This link keeps a palletizing robot's gripper level, so it should stretch and bend as little as possible. It joins two parallel pins 945 mm apart and carries up to 5.4 kN, both ways.

Each end takes a self-aligning bearing, 62 mm outside and 20 mm wide. Flanges on the pin face the link 22 mm either side of its middle plane, and must keep it from rolling over on its bearings.

Datum is the lower pin. The link swings about it from 48° behind upright to 93° forward, with the stops squeezed. A round motor housing stands in the way: its axis is 283 mm in front of the pin and 136 mm below, and with its screws it has a radius of 165 mm. A wider flange behind it stays 17 mm off the link's middle plane. Damp, dusty hall. 100 a year.

At 93° a straight line between the pins passes 121 mm from the housing's axis, so a straight link would hit it. The link is bowed 70 mm away. Being 44 mm wide, it then passes at 121 + 70 − 22 = 169 mm, 4 mm clear.

The bow costs bending: 5.4 kN × 70 mm = 378 N m, about 48 MPa with the direct load. That is low for ductile iron. Aluminium would bend more than twice as far, and the gripper would tip with it. Sand casting gives the curve directly.

The shank is 32 mm thick, inside the flange's limit, with a shallow flute along each side to save iron.

The eyes are 92 mm across and 42 mm thick, bored 61.98 mm for a tight bearing with a circlip groove each side. A recess 1.5 mm deep in each face holds a 2 mm thrust washer, 0.5 mm from the pin's flange, which stops the rolling. Two unloaded lugs take the screws that hold the casting for milling.

The model, in FreeCAD:

```python
"""Lower link."""

import math

import FreeCAD as App
import Part
from FreeCAD import Vector


def polar(r, angle, x=0, y=0):
    return x + r * math.cos(math.radians(angle)), y + r * math.sin(math.radians(angle))


LOWER_ARM = 945
DRAFT, STOCK, LEAD = 2, 4, 0.8  # casting draft, machining stock, lead-in chamfer
TOOLING = 7  # holes by which castings are screwed to the machine's plate
SNUG = 0.02
LINK_BEARING = (30, 62, 20)
EYE_R = 46
EYE_HALF = 21
WASHER_RECESS = (78.2, 1.5)
CIRCLIP = (65, 2, 2.15)  # DIN 472 for a 62 bore: groove diameter, thickness, groove width
LINK_BOW, LINK_HALF = 70, 22
EYE_BORE = LINK_BEARING[1] - SNUG
EYE_LUG_OUT, EYE_LUG_R, EYE_LUG_LEAN, EYE_LUG_LOW, EYE_LUG_TOP = 53, 8, 15, -9, 3  # a lug behind each eye of the lower link, which carries no load, takes a tooling screw
EYE_LUGS = [(0, 90 + EYE_LUG_LEAN), (LOWER_ARM, 90 - EYE_LUG_LEAN)]


def outline(rounds, inset=0, z=0):
    """The line that a belt takes anticlockwise round circles (x, y, radius); a negative radius is a hollow."""
    rounds = [(Vector(x, y, z), r - inset) for x, y, r in rounds]
    if len(rounds) == 1:
        return Part.Wire([Part.makeCircle(rounds[0][1], rounds[0][0])])
    pairs = list(zip(rounds, rounds[1:] + rounds[:1]))
    leaves = [math.atan2((b - a).y, (b - a).x) - math.acos((ra - rb) / (b - a).Length) for (a, ra), (b, rb) in pairs]
    edges = []
    for k, ((a, ra), (b, rb)) in enumerate(pairs):
        start, end = leaves[k - 1], leaves[k]
        middle = start + ((end - start) % math.tau if ra > 0 else -((start - end) % math.tau)) / 2
        ways = [Vector(math.cos(t), math.sin(t), 0) for t in (start, middle, end)]
        edges.append(Part.Arc(*[a + w * ra for w in ways]).toShape())
        edges.append(Part.LineSegment(a + ways[2] * ra, b + ways[2] * rb).toShape())
    return Part.Wire(edges)


def pad(rounds, z0, z1, edge=0, draft=DRAFT):
    """A drafted extrusion from z0 to z1, with its far edge rounded."""
    inset = abs(z1 - z0) * math.tan(math.radians(draft))
    solid = Part.makeLoft([outline(rounds, 0, z0), outline(rounds, inset, z1)], True, True)
    if edge:
        solid = solid.makeFillet(edge, [e for e in solid.Edges if abs(e.CenterOfMass.z - z1) < 0.01])
    return solid


def slab(rounds, low, high, edge=0):
    """An extrusion with draft both ways from the parting."""
    return pad(rounds, 0, high, edge).fuse(pad(rounds, 0, low, edge))


def both_ends(length, low, high):
    """A link's outline from the circles of its first half: those below and those above its line."""
    return low + [(length - x, y, r) for x, y, r in low[::-1] + high] + high[::-1]


def eye_joint(shape, x):
    """The edges where other bodies meet the drafted wall of the eye at x."""
    slope = math.tan(math.radians(DRAFT))

    def on_wall(v):
        return abs(v.Z) < EYE_HALF and abs(math.hypot(v.X - x, v.Y) - EYE_R + abs(v.Z) * slope) < 0.01

    # the parting line also lies on the wall, at z = 0
    return [e for e in shape.Edges if abs(e.CenterOfMass.z) > 0.01 and all(on_wall(v) for v in e.Vertexes)]


def link_casting(length, side, flute, half, web):
    link = slab(side, -half, half, 5)
    link = link.cut([pad(flute, s * (half + 1), s * web, 3, 10) for s in (1, -1)])
    # each eye's seam faces away from the link
    near = slab([(0, 0, EYE_R)], -EYE_HALF - 3, EYE_HALF + 3).rotated(Vector(0, 0, 0), Vector(0, 0, 1), 180)
    far = slab([(length, 0, EYE_R)], -EYE_HALF - 3, EYE_HALF + 3)
    link = link.fuse([near, far])
    return link.makeFillet(2, eye_joint(link, 0) + eye_joint(link, length))


def lower_link_casting():
    radius = 250
    bend = (235, LINK_BOW - radius)
    side = both_ends(LOWER_ARM, [(0, 0, 44), (*bend, LINK_HALF - radius)], [(5, 145, -100), (*bend, radius + LINK_HALF)])
    flute = both_ends(LOWER_ARM, [(68, 23, 16), (*bend, 12 - radius)], [(*bend, radius + 12)])
    link = link_casting(LOWER_ARM, side, flute, 16, 10)
    lugs = [slab([(*polar(out, bearing, x), EYE_LUG_R) for out in (EYE_R - 4, EYE_LUG_OUT)], EYE_LUG_LOW, EYE_LUG_TOP, 2.5) for x, bearing in EYE_LUGS]
    link = link.fuse(lugs)
    edges = []
    for x, bearing in EYE_LUGS:
        lug_x, lug_y = polar(EYE_LUG_OUT, bearing, x)
        edges += [e for e in eye_joint(link, x) if math.hypot(e.CenterOfMass.x - lug_x, e.CenterOfMass.y - lug_y) < 14]
    return link.makeFillet(2, edges)


def eye_cutter(x):
    """What facing and boring take away at an eye, with its washer recesses and circlip grooves."""
    mouth, washer, bore, groove = EYE_R + 2, WASHER_RECESS[0] / 2, EYE_BORE / 2, CIRCLIP[0] / 2
    top = EYE_HALF + STOCK + 6
    seat = EYE_HALF - WASHER_RECESS[1]
    bearing = LINK_BEARING[2] / 2
    upper = [
        (0, top),
        (mouth, top),
        (mouth, EYE_HALF),
        (washer + LEAD, EYE_HALF),
        (washer, EYE_HALF - LEAD),
        (washer, seat),
        (bore + LEAD, seat),
        (bore, seat - LEAD),
        (bore, bearing + CIRCLIP[2]),
        (groove, bearing + CIRCLIP[2]),
        (groove, bearing),
        (bore, bearing),
    ]
    points = [Vector(r, 0, z) for r, z in upper + [(r, -z) for r, z in upper[::-1]]]
    section = Part.Face(Part.makePolygon(points + points[:1]))
    return section.revolve(Vector(0, 0, 0), Vector(0, 0, 1), 360).translated(Vector(x, 0, 0))


def tooling_hole(x, bearing):
    return Part.makeCylinder(TOOLING / 2, EYE_LUG_TOP - EYE_LUG_LOW + 2, Vector(*polar(EYE_LUG_OUT, bearing, x), EYE_LUG_LOW - 1))


holes = [tooling_hole(x, bearing) for x, bearing in EYE_LUGS]
result = lower_link_casting().cut(holes + [eye_cutter(x) for x in (0, LOWER_ARM)])
Part.show(result)
```
